- Two cylinders pull this beam down, and it pushes the injection screw into its barrel. It also carries the motor that turns the screw.
- Datum: the screw's axis.
- Cylinder rods: 45 mm ends with M16 threads at X +-185, under the beam. Each is held from above by an M16 screw through a 66 mm cap.
- Motor, on top: 80 mm pilot, 40 mm long; 206 mm flange; four M12 on a 180 mm circle, at 45 degrees to X.
- Stroke sensor's arm, on top: two M5 at (118, -50) and (138, -50).
- Thrust: 110 kN peak, upward on the motor. Torque: 500 N m peak.
- Fixed upright rods, 45 mm, pass at (185, -150) and (-185, 150).
- 120 mm of travel; 20 a year.

This is a beam in bending. The thrust lifts the motor, so it enters through the four M12 screws, 64 mm either side of the middle, and leaves through the rods at 185 mm. The moment between the screws is 55 kN x 121 mm = 6.7 kN m.

The weakest section runs through the motor's bore. Of 220 mm width, 122 mm remain after the 80 mm bore and two 9 mm holes that hold the plate for machining. At 60 mm thick that gives 91 MPa, safe for S235. A 40 mm plate would see 205 MPa, close to yield.

The outline follows the load: 220 mm wide under the motor flange, narrowing to 48 mm radius round each rod. That leaves about 70 mm to the fixed rods. The piece is cut from plate, then milled and drilled. The bore centres the motor, and the M12 threads are 28 mm deep because they carry the whole thrust.

The part in build123d (millimetres):

```python
"""Crosshead."""

import math
from build123d import *

def circle_of(pcd, count, start=0):
    """Places on a bolt circle."""
    turns = [math.radians(start + 360 * k / count) for k in range(count)]
    return [(pcd / 2 * math.cos(a), pcd / 2 * math.sin(a)) for a in turns]


G14 = 13.16  # pipe thread G 1/4, ISO 228
PITCH = {3: 0.5, 4: 0.7, 5: 0.8, 6: 1, 8: 1.25, 10: 1.5, 12: 1.75, G14: 1.337, 16: 2, 20: 2.5, 24: 3, 32: 1.5, 36: 4, 45: 3, 60: 4}  # ISO 261
TAP_DRILL = {3: 2.5, 4: 3.3, 5: 4.2, 6: 5, 8: 6.8, 10: 8.5, 12: 10.2, G14: 11.8, 16: 14, 20: 17.5, 24: 21, 36: 32, 45: 42}
CLEAR = {3: 3.4, 4: 4.5, 5: 5.5, 6: 6.6, 8: 9, 10: 11, 12: 13.5, 16: 17.5, 20: 22, 36: 39}  # ISO 273
LEAD_IN = 0.5
EDGE_BREAK = 0.3  # on cut edges that a hand meets
MIDDLE = [(0, 0)]
ORBITAL_PILOT = 80
CARRIAGE_HOLDS = [(0, -62), (0, 62)]
SHOT_RAMS = [(-185, 0), (185, 0)]
CARRIAGE_PLATE = 60
ORBITAL_SCREWS = circle_of(180, 4, 45)
PUSH_ARM_SCREWS = [(118, -50), (138, -50)]
WAYS = {"+X": (1, 0, 0), "-X": (-1, 0, 0), "+Y": (0, 1, 0), "-Y": (0, -1, 0), "+Z": (0, 0, 1), "-Z": (0, 0, -1)}


def face_at(side, level, spot=(0, 0)):
    u, v = spot
    origin = {"X": (level, u, v), "Y": (u, level, v), "Z": (u, v, level)}[side[1]]
    return Plane(origin, (0, 1, 0) if side[1] == "X" else (1, 0, 0), WAYS[side])


def polygon_of(points):
    return Face(Wire.make_polygon(points))


def wrapped(circles, inset=0):
    """The outline wrapped anticlockwise round circles (x, y, r); a negative r makes a hollow."""
    circles = [(Vector(x, y), r - inset) for x, y, r in circles]
    normals = []
    for (a, ra), (b, rb) in zip(circles, circles[1:] + circles[:1]):
        normals.append(math.atan2((b - a).Y, (b - a).X) - math.acos((ra - rb) / (b - a).length))
    edges = []
    for k, (centre, r) in enumerate(circles):
        sweep = (normals[k] - normals[k - 1]) % math.tau - (math.tau if r < 0 else 0)
        out = [Vector(math.cos(a), math.sin(a)) for a in (normals[k - 1], normals[k - 1] + sweep / 2, normals[k])]
        ahead, r_ahead = circles[(k + 1) % len(circles)]
        edges += [Edge.make_three_point_arc(*(centre + n * r for n in out)), Edge.make_line(centre + out[2] * r, ahead + out[2] * r_ahead)]
    return Face(Wire(edges))


def prism(outline, start, end, axis="Z", mode=Mode.ADD):
    """Extrudes an outline between two levels of an axis."""
    plane, way = {"X": (Plane.YZ, 1), "Y": (Plane.XZ, -1), "Z": (Plane.XY, 1)}[axis]
    extrude(plane.offset(way * start) * outline, end - start, dir=WAYS["+" + axis], mode=mode)


def revolved(profile):
    return Solid.revolve(Plane.XZ * polygon_of(profile), 360, Axis.Z)


def sleeve(bore, *steps):
    """A turned profile from its bore and its outer steps (diameter, from, to)."""
    return [(bore / 2, steps[0][1]), *((d / 2, z) for d, low, high in steps for z in (low, high)), (bore / 2, steps[-1][2])]


def sink(side, level, spots, profile):
    tool = revolved(profile)
    add([face_at(side, level, spot) * tool for spot in spots], mode=Mode.SUBTRACT)


def drill(side, level, spots, d, depth):
    sink(side, level, spots, sleeve(0, (d, -depth, 0)))


def seat(side, level, spots, d, depth):
    """A locating bore with its lead-in."""
    sink(side, level, spots, [(0, -depth), (d / 2, -depth), (d / 2, -LEAD_IN), (d / 2 + LEAD_IN, 0), (0, 0)])


def tap(side, level, spots, size, depth):
    """Blind threads; the tap drill runs three pitches further."""
    r, end = TAP_DRILL[size] / 2, depth + 3 * PITCH[size]
    sink(side, level, spots, [(0, -end - 0.6 * r), (r, -end), (r, -depth), (size / 2, -depth), (size / 2, 0), (0, 0)])


def break_edges(plate, thickness):
    """Chamfers the cut edges of a sheet or plate on both sides; round holes stay square."""
    across = lambda edge: abs(edge.length - thickness) < 0.001
    cut_faces = [face for face in plate.faces() if any(map(across, face.edges()))]
    chamfer([edge for face in cut_faces for edge in face.edges() if not across(edge) and not edge.is_closed], EDGE_BREAK)


with BuildPart() as head:
    prism(wrapped([(*SHOT_RAMS[0], 48), (0, -10, 100), (*SHOT_RAMS[1], 48), (0, 10, 100)]), 0, CARRIAGE_PLATE)
    break_edges(head, CARRIAGE_PLATE)
    drill("+Z", CARRIAGE_PLATE, SHOT_RAMS, CLEAR[16], CARRIAGE_PLATE)
    seat("+Z", CARRIAGE_PLATE, MIDDLE, ORBITAL_PILOT, CARRIAGE_PLATE)
    tap("+Z", CARRIAGE_PLATE, ORBITAL_SCREWS, 12, 28)
    tap("+Z", CARRIAGE_PLATE, PUSH_ARM_SCREWS, 5, 10)
    drill("+Z", CARRIAGE_PLATE, CARRIAGE_HOLDS, CLEAR[8], CARRIAGE_PLATE)

result = head.part
```
